This is the fixed body of a turbocharger cartridge, 20,000 a year, clamped between a turbine housing (V-band flange 56.5 mm, spigot 43.8 mm) and a compressor housing (flange 71 mm, spigot 65 mm with O-ring, joint face at 39.6 mm). Positions run from the turbine joint face toward the compressor.

Two floating bushes, 9.93 mm outside and 6 mm long, centre at 2.8 and 23.2 mm; a shaft seal ring needs a 10 mm bore at −7.8 mm. A 29.8 mm thrust bearing seats at 29 mm, takes oil 10.5 mm above the axis, and has M3 screws at (−10.5, 0) and (10, 3.5). Above it a 29.9 mm seal plate is held by a bevelled 30 mm circlip at 37.8 mm. The thrust collar, 12.5 mm across, turns between 27 mm and the thrust bearing; the 45 mm compressor wheel has the back of its rim at 42.8 mm. A heat shield of 0.6 mm sheet, 42 mm across, seats at −7.1 mm and is centred by the body's nose; inside, it narrows from 31.6 to 25 mm over a depth of 4.4 mm.

Oil enters from above (M10 × 1, 4.5 bar) and drains by gravity into a 21 mm pipe, 48 mm below the axis at 18 mm, with an M6 bolt 20 mm beside it. Coolant (M10 × 1.25) crosses sideways. Exhaust reaches 950 °C; thrust is 100 N.

The body has to carry a precise bore beside hot exhaust and hold two liquids apart, so I make it of cast iron, sand cast over an oil core and a water core. The mould parts through the axis, and the bosses have 2 to 3° of draft.

One 10 mm bore serves both bushes and the seal ring, leaving 0.07 mm for the outer oil film. The feed port sits over the compressor-end bush. A 3 mm gallery, 10.5 mm above the axis, serves the thrust bearing, and a 1.5 mm slanted way the other bush.

Oil leaves by gravity, so the ways out are large: the lower half of the bore is open between the bushes, and a 17 × 11.3 mm return beside the thrust seat matches the 15.5 mm drain throat in area. The water core rings the turbine-end bearing and leads to both ports, so that the water in it can take up heat after switch-off. It passes about 3 mm from the drain throat.

The part in FreeCAD (millimetres):

```python
"""Bearing housing.

Z runs along the shaft toward the compressor, and heights are measured along it; the turbine joint face lies at z = 32.
In use Y points up.
"""

import math
import FreeCAD as App
import Part
from FreeCAD import Vector

NOSE_Z = 21.6  # the housing's end, inside the heat shield
SPIGOT_Z = 24.9  # seat of the heat shield
V_FLANGE_Z = 32
BOSS_LOW_Z, BOSS_TOP_Z = 37.7, 64  # the bosses lie between two turned necks
BAND_Z = 65.5
FLANGE_Z = 69.6
TOP_Z = 75.6
FLOOR_Z = 61  # seat of the thrust bearing
WHEEL_Z = 74.2  # floor of the compressor wheel's pocket
SPIGOT_D, V_FLANGE_D, V_RIM, V_ROOT_Z, NECK_D = 43.8, 56.5, 2, 35, 49
FLANGE_D, FLANGE_T, LIP_D, LIP_T, SPIGOT_GROOVE_D, BAND_D = 71, 2, 65, 1, 62, 52.5
EDGE, SPIGOT_LEAD = 0.3, 0.7
BARREL_D, STOCK, DRAFT, BLEND_R = 52, 1.5, 2, 2
DRAIN_Y, DRAIN_Z = -48, 50
DRAIN_BOSS = [  # corners (x, height above the drain, radius) at the pad and at the parting
    ((-14.5, 12.7, 12.5), (-16.8, 15.4, 1.5)), ((6.5, 12.7, 14), (7, 15.4, 14)),
    ((24, 7.5, 4), (25, 9.2, 4)), ((26.4, 5.1, 2), (27.4, 6.8, 2)), ((29.3, 5, 1.5), (31, 6.7, 2)),
    ((29.3, -5, 1.5), (31, -6.7, 2)), ((26.4, -5.1, 2), (27.4, -6.8, 2)), ((24, -7.5, 4), (25, -9.2, 4)),
    ((4, -13.4, 14), (4.5, -15.1, 14)), ((-14.5, -13.4, 13), (-16.8, -15.1, 13))]
SOCKET_D, SOCKET_DEPTH, SOCKET_LEAD, THROAT_D, THROAT_DEPTH = 21, 18, 0.9, 15.5, 29  # for a push-in drain pipe with an O-ring
BOLT_X, BOLT_D, BOLT_THREAD, BOLT_DEPTH, BOLT_SINK = 20, 6, 12, 15, 8.2  # M6, for the pipe's ear
WATER_Z, WATER_BOSS_D, WATER_RIGHT_X, RIB_D, RIB_Z = 49.2, 25.5, 44.5, 5, 60.7
SIDE_PAD_X, SIDE_PAD_W, LUG_X, LUG_W, LUG_GAP, LUG_LOW_Z, LUG_TOP_Z = -27, 16, -29.2, 10, 13.4, 36, 63.6
WATER_D, WATER_PITCH, WATER_LEFT_X, WATER_SEAT_D = 10, 1.25, -25.5, 18.5  # M10 x 1.25, for DIN 7642 banjo eyes of 17 on DIN 7603 rings 10 x 14
WATER_THREADS, WATER_END_X, PORT_SINK = (15, 10), 14, 0.6
FEED_Y, FEED_BOSS_D, FEED_D, FEED_PITCH, FEED_THREAD, FEED_DEPTH = 31, 16, 10, 1, 10, 13  # M10 x 1 banjo port
BORE_D, RECESS_D, WHEEL_POCKET_D, COLLAR_POCKET_D, COLLAR_POCKET_Z = 10, 30, 46, 13.5, 58.5
CHAMBER_Z, CHAMBER_D, BLOCK_Z, WINDOW_Z, SUMP_TOP_Z = 26.2, 18, 31.2, (42.5, 50), 57.5
SUMP_R, SUMP_W, BLOCK_R, WINDOW_W = 21.5, 19, 8.7, 12.4
RETURN_W, RETURN_Y = 17, -20  # undercuts the recess, so that the thrust bearing's oil falls straight to the drain
CHUTE_R, CHUTE_ARC = (8.2, 12.2), 90  # drains the chamber, between bearing and jacket
JACKET = [(90, 210, 16, 5, (31, 40.5)), (-90, 170, 18, 4.6, (34, 39.3))]  # heading, arc, radius, width and heights, on the feed side and the drain side
RISER_X, RISER_T, RISER_W, RISER_Z = 13.4, 5, 9.5, (35, 51.5)
GALLERY_Y, GALLERY_D, GALLERY_END_Z, SLANT_D, SLANT_ANGLE = 10.5, 3, 43.5, 1.5, 30
SLOT_W, SLOT_Y = 6, -9  # drains the collar's pocket
SCREW_D = 3
SCREW_PITCH = 0.5
SCREW_AT = [(-10.5, 0), (10, 3.5)]  # uneven, so that the thrust bearing fits only with its pocket over the gallery
SCREW_THREAD = 5
SCREW_DEPTH = 6.5
SCREW_HOLE = 3.4
BUSH_L = 6
BUSH_Z = (31.8, 52.2)
FEED_Z = BUSH_Z[1] + BUSH_L / 2
THRUST_T = 4
RING_LEAD = 0.8
RING_LEAD_L = RING_LEAD / math.tan(math.radians(30))
DEFLECTOR_T = 0.6
DEFLECTOR_Z = FLOOR_Z + THRUST_T
PLATE_Z = DEFLECTOR_Z + DEFLECTOR_T
PLATE_RIM = 4.2
CIRCLIP_T = 1.2
CIRCLIP_GROOVE_D = 33
CIRCLIP_BEVEL = 15
CIRCLIP_BEVEL_D = 29.2
CIRCLIP_RELIEF = 0.2
CIRCLIP_Z = PLATE_Z + PLATE_RIM
CIRCLIP_FLOOR_Z = CIRCLIP_Z - CIRCLIP_RELIEF
CIRCLIP_FLANK = [(d / 2, CIRCLIP_Z + CIRCLIP_T - (d - CIRCLIP_BEVEL_D) / 2 * math.tan(math.radians(CIRCLIP_BEVEL))) for d in (CIRCLIP_BEVEL_D, CIRCLIP_GROOVE_D)]
O_LEAD, O_LEAD_L = 0.5, 1  # leads the O-ring into the recess, and again behind the circlip's groove
SHIELD_DEPTH = 4.4
SHIELD_MOUTH_D = 31.6
SHIELD_FLOOR_D = 25
SHIELD_PLAY, SHIELD_PILOT = 0.15, 2.2  # the housing's cone centres it
NOSE_R, SHIELD_SLOPE = SHIELD_MOUTH_D / 2 - SHIELD_PLAY, (SHIELD_MOUTH_D - SHIELD_FLOOR_D) / 2 / SHIELD_DEPTH
TURBINE_END = [(11, NOSE_Z), (NOSE_R - SHIELD_PILOT * SHIELD_SLOPE, SPIGOT_Z - SHIELD_PILOT), (NOSE_R, SPIGOT_Z), (SPIGOT_D / 2 - SPIGOT_LEAD, SPIGOT_Z),
               (SPIGOT_D / 2, SPIGOT_Z + SPIGOT_LEAD), (SPIGOT_D / 2, V_FLANGE_Z), (V_FLANGE_D / 2 - EDGE, V_FLANGE_Z),
               (V_FLANGE_D / 2, V_FLANGE_Z + EDGE), (V_FLANGE_D / 2, V_FLANGE_Z + V_RIM)]
COMPRESSOR_END = [(LIP_D / 2 - EDGE, TOP_Z), (LIP_D / 2, TOP_Z - EDGE), (LIP_D / 2, FLANGE_Z + FLANGE_T),
                  (FLANGE_D / 2 - EDGE, FLANGE_Z + FLANGE_T), (FLANGE_D / 2, FLANGE_Z + FLANGE_T - EDGE), (FLANGE_D / 2, FLANGE_Z)]
BAND_START = (BAND_D / 2 - 0.75, BAND_Z - 0.5)
RECESS = [(WHEEL_POCKET_D / 2, TOP_Z), (WHEEL_POCKET_D / 2, WHEEL_Z), (RECESS_D / 2 + O_LEAD, WHEEL_Z), (RECESS_D / 2, WHEEL_Z - O_LEAD_L),
          (RECESS_D / 2, FLOOR_Z), (COLLAR_POCKET_D / 2, FLOOR_Z), (COLLAR_POCKET_D / 2, COLLAR_POCKET_Z)]
SLANT_START = Vector(0, BORE_D / 2, BUSH_Z[0] + BUSH_L / 2)
SLANT_WAY = Vector(0, math.sin(math.radians(SLANT_ANGLE)), math.cos(math.radians(SLANT_ANGLE)))
SLANT_L = (GALLERY_Y - BORE_D / 2) / SLANT_WAY.y
DRAIN_FACE = App.Placement(Vector(0, DRAIN_Y, DRAIN_Z), App.Rotation(0, 0, 90))
FEED_FACE = App.Placement(Vector(0, FEED_Y, FEED_Z), App.Rotation(0, 0, -90))
WATER_FACES = [App.Placement(Vector(x, 0, WATER_Z), App.Rotation(90, 0, roll)) for x, roll in ((WATER_RIGHT_X, 90), (WATER_LEFT_X, -90))]
ORIGIN, Z_AXIS = Vector(0, 0, 0), Vector(0, 0, 1)


def polygon(points):
    """A flat face with the given corners."""
    return Part.Face(Part.makePolygon([*points, points[0]]))


def turned(outline, inner=0):
    """The solid of revolution between an outline and the radius inner."""
    points = [*outline, (inner, outline[-1][1]), (inner, outline[0][1])]
    return polygon([Vector(x, 0, z) for x, z in points]).revolve(ORIGIN, Z_AXIS, 360)


def groove(d0, d1, z, width):
    """A ring between two diameters, from z upward."""
    return turned([(d1 / 2, z), (d1 / 2, z + width)], d0 / 2)


def drilled(d, depth, angle=140):
    """A hole down from z = 0, with the drill's point beyond its depth."""
    point = d / 2 / math.tan(math.radians(angle / 2))
    points = [(0, 0), (d / 2, 0), (d / 2, -depth), (0, -depth - point)]
    return polygon([Vector(x, 0, z) for x, z in points]).revolve(ORIGIN, Z_AXIS, 360)


def tapped(d, depth):
    """A thread down from z = 0, plain at its major diameter."""
    return Part.makeCylinder(d / 2, depth, Vector(0, 0, -depth))


def sunk(d):
    """A 90 degree countersink down from z = 0."""
    return Part.makeCone(0, d / 2, d / 2, Vector(0, 0, -d / 2))


def placed(part, plane):
    """A part moved from the origin into the frame of a plane."""
    part = part.copy()
    part.Placement = plane.multiply(part.Placement)
    return part


def rounded(corners):
    """A closed wire in the XZ plane through corners (x, z, radius)."""
    points = [Vector(x, 0, z) for x, z, _ in corners]
    bends = []
    for i, corner in enumerate(points):
        radius = corners[i][2]
        before = (points[i - 1] - corner).normalize()
        after = (points[(i + 1) % len(points)] - corner).normalize()
        half = before.getAngle(after) / 2
        length = radius / math.tan(half)
        middle = corner + (before + after).normalize() * (radius / math.sin(half) - radius)
        bends.append((corner + before * length, middle, corner + after * length))
    edges = []
    for i, (start, middle, end) in enumerate(bends):
        edges.append(Part.LineSegment(bends[i - 1][2], start).toShape())
        if corners[i][2]:
            edges.append(Part.Arc(start, middle, end).toShape())
    return Part.Wire(edges)


def drafted(points, reach):
    """A block with a convex outline (x, z) at y = 0, narrowed by the draft over reach to each side."""
    inset = reach * math.tan(math.radians(DRAFT))
    outline = [Vector(x, 0, z) for x, z in points]
    narrowed = []
    for i, corner in enumerate(outline):
        before = (outline[i - 1] - corner).normalize()
        after = (outline[(i + 1) % len(outline)] - corner).normalize()
        narrowed.append(corner + (before + after) * (inset / math.sin(before.getAngle(after))))
    faces = []
    for y in (-reach, reach):
        end = [corner + Vector(0, y, 0) for corner in narrowed]
        faces.append(polygon(end))
        for i in range(len(outline)):
            faces.append(polygon([outline[i - 1], outline[i], end[i], end[i - 1]]))
    return Part.makeSolid(Part.makeShell(faces))


def housing_body():
    """Barrel and bosses as cast, with stock on the port faces."""
    slope = math.tan(math.radians(DRAFT))
    body = Part.makeCylinder(BARREL_D / 2, FLANGE_Z - V_FLANGE_Z + STOCK, Vector(0, 0, V_FLANGE_Z - STOCK))
    body = body.rotated(ORIGIN, Z_AXIS, 135)  # keeps the seam clear of the bosses
    pad, parting = [rounded([corner[end] for corner in DRAIN_BOSS]).translated(Vector(0, y, DRAIN_Z))
                    for end, y in ((0, DRAIN_Y - STOCK), (1, 0))]
    body = body.fuse(Part.makeLoft([pad, parting], True))
    reach = WATER_RIGHT_X + STOCK
    # The boss and its rib hide each other's seams
    for d, z, turn in ((WATER_BOSS_D, WATER_Z, 0), (RIB_D, RIB_Z, 180)):
        boss = Part.makeCone(d / 2 + reach * slope, d / 2, reach, Vector(0, 0, z), Vector(1, 0, 0))
        body = body.fuse(boss.rotated(Vector(0, 0, z), Vector(1, 0, 0), turn))
    boss = Part.makeCone(FEED_BOSS_D / 2 + FEED_Y * slope, FEED_BOSS_D / 2, FEED_Y + STOCK)
    body = body.fuse(placed(boss, App.Placement(Vector(0, 0, FEED_Z), App.Rotation(0, 0, -90))))
    body = body.removeSplitter()
    # Roots of the bosses
    roots = [e for e in body.Edges
             if not isinstance(e.Curve, (Part.Line, Part.Circle)) and min(v.Y for v in e.Vertexes) > -BARREL_D / 2 - 1]
    body = body.makeFillet(BLEND_R, roots)
    inside = -BARREL_D / 2 + 5
    body = body.fuse(drafted(
        [(inside, LUG_LOW_Z), (inside, LUG_TOP_Z), (SIDE_PAD_X, LUG_TOP_Z), (SIDE_PAD_X, LUG_LOW_Z)], SIDE_PAD_W / 2))
    # Only the pad's two upright roots lie between the barrel's radius and inside
    roots = [e for e in body.Edges
             if e.BoundBox.ZLength > SIDE_PAD_W and -BARREL_D / 2 < e.CenterOfMass.x < inside]
    body = body.makeFillet(BLEND_R, roots)
    for side, end in ((-1, LUG_LOW_Z), (1, LUG_TOP_Z)):
        root = WATER_Z + side * LUG_GAP / 2
        points = [(inside, root), (inside, end), (LUG_X, end), (LUG_X, root + side * 1.8), (SIDE_PAD_X + 0.2, root)]
        body = body.fuse(drafted(points, LUG_W / 2))
    return body


def oil_room():
    """Cored sump, with the chamber behind the turbine seal. The window between the bushes stays on the drain side, away from the oil ways."""
    room = turned([(CHUTE_R[1], WINDOW_Z[0]), (SUMP_R, WINDOW_Z[0] + 1), (SUMP_R, SUMP_TOP_Z - 1.5), (SUMP_R - 1.5, SUMP_TOP_Z)])
    profile = Part.Face(rounded([(-30, 0, 0), (0, 0, 0), (0, WINDOW_Z[1], 0), (-BLOCK_R, WINDOW_Z[1], 1.5), (-BLOCK_R, FLOOR_Z, 0), (-30, FLOOR_Z, 0)]))
    profile = profile.rotated(ORIGIN, Z_AXIS, 90).translated(Vector(-SUMP_W / 2, 0, 0))
    room = room.common(profile.extrude(Vector(SUMP_W, 0, 0)))
    for x in (-WINDOW_W / 2 - SUMP_W, WINDOW_W / 2):  # walls toward the coolant
        room = room.cut(Part.makeBox(SUMP_W, 2 * BLOCK_R, WINDOW_Z[1] - WINDOW_Z[0] + 4, Vector(x, -BLOCK_R, WINDOW_Z[0] - 2)))
    room = room.fuse(groove(0, CHAMBER_D, CHAMBER_Z, BLOCK_Z - CHAMBER_Z))
    inner, outer = CHUTE_R
    chute = Part.Face(rounded([(BORE_D / 2 - 1, CHAMBER_Z, 0), (outer, CHAMBER_Z, 3), (outer, WINDOW_Z[0] + 2, 0), (inner, WINDOW_Z[0] + 2, 0),
                               (inner, BLOCK_Z, 1), (BORE_D / 2 - 1, BLOCK_Z, 0)]))
    chute = chute.revolve(ORIGIN, Z_AXIS, CHUTE_ARC)
    room = room.fuse(chute.rotated(ORIGIN, Z_AXIS, -90 - CHUTE_ARC / 2))
    oil_return = Part.makeBox(RETURN_W, -RETURN_Y - BLOCK_R, FLOOR_Z - SUMP_TOP_Z + 6, Vector(-RETURN_W / 2, RETURN_Y, SUMP_TOP_Z - 2))
    return room.fuse(oil_return.makeFillet(2, [e for e in oil_return.Edges if e.BoundBox.ZLength > 1]))


def water_jacket():
    """Cored ring round the turbine-end bearing, which rises to a port on each side."""
    rings = []
    for heading, arc, radius, width, (low, high) in JACKET:
        r0, r1 = radius - width / 2, radius + width / 2
        section = Part.Face(rounded([(r0, low, 2), (r1, low, 2), (r1, high, 2), (r0, high, 2)]))
        rings.append(section.revolve(ORIGIN, Z_AXIS, arc).rotated(ORIGIN, Z_AXIS, heading - arc / 2))
    jacket = rings[0].fuse(rings[1])
    riser = Part.makeBox(RISER_T, RISER_W, RISER_Z[1] - RISER_Z[0], Vector(-RISER_T / 2, -RISER_W / 2, 0))
    riser = riser.makeFillet(2, riser.Edges)
    for side in (-1, 1):
        jacket = jacket.fuse(riser.translated(Vector(side * RISER_X, 0, RISER_Z[0])))
    return jacket


housing = housing_body()
# Turned necks and flanges
housing = housing.common(turned([(70, BOSS_LOW_Z), (70, BOSS_TOP_Z), (BAND_D / 2, BOSS_TOP_Z), (BAND_D / 2, FLANGE_Z)]))
housing = housing.fuse(turned([*TURBINE_END, (NECK_D / 2, V_ROOT_Z), (NECK_D / 2, BOSS_LOW_Z)]))
housing = housing.fuse(turned([*COMPRESSOR_END, (BAND_D / 2, FLANGE_Z), (BAND_D / 2, BAND_Z), BAND_START]))
housing = housing.cut(groove(SPIGOT_GROOVE_D, FLANGE_D, FLANGE_Z + FLANGE_T, TOP_Z - LIP_T - FLANGE_Z - FLANGE_T))
# Cores, recess and bearing bore
housing = housing.cut(oil_room())
housing = housing.cut(water_jacket())
housing = housing.cut(turned([*RECESS, (BORE_D / 2 + EDGE, COLLAR_POCKET_Z), (BORE_D / 2, COLLAR_POCKET_Z - EDGE),
                              (BORE_D / 2, NOSE_Z + RING_LEAD_L), (BORE_D / 2 + RING_LEAD, NOSE_Z)]))
housing = housing.cut(turned([*CIRCLIP_FLANK, (CIRCLIP_GROOVE_D / 2, CIRCLIP_FLOOR_Z)]))
housing = housing.cut(turned([(RECESS_D / 2 + O_LEAD, CIRCLIP_FLOOR_Z), (RECESS_D / 2, CIRCLIP_FLOOR_Z - O_LEAD_L)]))
# Port faces
housing = housing.cut(placed(Part.makeBox(70, 36, 2 * STOCK, Vector(-35, -18, 0)), DRAIN_FACE))
for tool in (drilled(SOCKET_D, SOCKET_DEPTH), drilled(THROAT_D, THROAT_DEPTH), sunk(SOCKET_D + 2 * SOCKET_LEAD)):
    housing = housing.cut(placed(tool, DRAIN_FACE))
for tool in (drilled(BOLT_D - 1, BOLT_DEPTH), tapped(BOLT_D, BOLT_THREAD), sunk(BOLT_SINK)):
    housing = housing.cut(placed(tool, DRAIN_FACE).translated(Vector(BOLT_X, 0, 0)))
housing = housing.cut(placed(Part.makeCylinder(FEED_BOSS_D / 2 + 2, 2 * STOCK), FEED_FACE))
for tool in (drilled(FEED_D - FEED_PITCH, FEED_DEPTH), tapped(FEED_D, FEED_THREAD), sunk(FEED_D + PORT_SINK),
             drilled(GALLERY_D, FEED_Y - BORE_D / 2 + 1)):
    housing = housing.cut(placed(tool, FEED_FACE))
for face, seat, thread in zip(WATER_FACES, (WATER_BOSS_D + 8, WATER_SEAT_D), WATER_THREADS):
    housing = housing.cut(placed(Part.makeCylinder(seat / 2, 5), face))
    for tool in (drilled(WATER_D - WATER_PITCH, abs(face.Base.x) - WATER_END_X), tapped(WATER_D, thread), sunk(WATER_D + PORT_SINK)):
        housing = housing.cut(placed(tool, face))
# Oil ways and screw holes
housing = housing.cut(drilled(GALLERY_D, FLOOR_Z - GALLERY_END_Z).translated(Vector(0, GALLERY_Y, FLOOR_Z)))
slant_face = App.Placement(SLANT_START - SLANT_WAY * 4, App.Rotation(0, 0, 180 - SLANT_ANGLE))
housing = housing.cut(placed(drilled(SLANT_D, SLANT_L + 4, 118), slant_face))
for x, y in SCREW_AT:
    for tool in (drilled(SCREW_D - SCREW_PITCH, SCREW_DEPTH), tapped(SCREW_D, SCREW_THREAD), sunk(SCREW_HOLE)):
        housing = housing.cut(tool.translated(Vector(x, y, FLOOR_Z)))
# The slot runs from the collar's pocket into the oil return
housing = housing.cut(Part.makeBox(SLOT_W, -SLOT_Y, FLOOR_Z - COLLAR_POCKET_Z, Vector(-SLOT_W / 2, SLOT_Y, COLLAR_POCKET_Z)))

result = housing.removeSplitter()
Part.show(result)
```
